In a pool cleaner's valve, a soft silicone collar is pushed on a pipe, and this piece keeps the pipe from working out under 5 to 6 jolts a second, yet lets the owner pull the two apart by hand. The collar has a 32.1 mm bore and an outer groove 37 mm across and 6 mm wide; the pipe is 32.8 mm across where the groove lies, with a 33.4 mm bead at its end, 4 mm short of the groove. Collar and all must pass through a 40.8 mm mouth, in chlorinated water, and 50,000 are wanted a year.

The collar can slip over the bead only by swelling, so a stiff hoop round it is enough. Acetal keeps its size in water, and the hoop comes from a simple two-plate mould.

The bore follows from the silicone's volume, which doesn't change. On the 32.8 mm pipe the collar grows to √(37² - 32.1² + 32.8²) = 37.6 mm, so a 37.7 mm bore leaves it unsqueezed in use. Over the bead it would grow to 38.1 mm. The ring allows a wall of 2.15 mm where 2.37 mm is wanted, a squeeze of about a tenth, and only while the bead passes. I estimate 70 to 85 N dry, and less when wet; a test has to settle it.

The outside is 40.4 mm, to pass the 40.8 mm mouth, which leaves a wall of 1.35 mm. The ring is 6 mm high and fills the groove. Both ends of the bore are eased by 0.3 mm, so that they don't cut the silicone.

The part in OpenSCAD (millimetres):

```openscad
// Retaining ring. Lies in the groove of the diaphragm's collar, and locks it behind the inner pipe's bead

$fn = 96;

// it squeezes the collar by a tenth over the pipe's bead, and no more once it is past
ring_d = 40.4;
ring_bore = 37.7;
ring_h = 6;

bore = ring_bore / 2;
outer = ring_d / 2;

rotate_extrude()
    polygon([
        [bore + 0.3, 0],
        [outer, 0],
        [outer - 0.1, ring_h],
        [bore + 0.3, ring_h],
        [bore, ring_h - 0.5],
        [bore + 0.06, 0.5]
    ]);
```
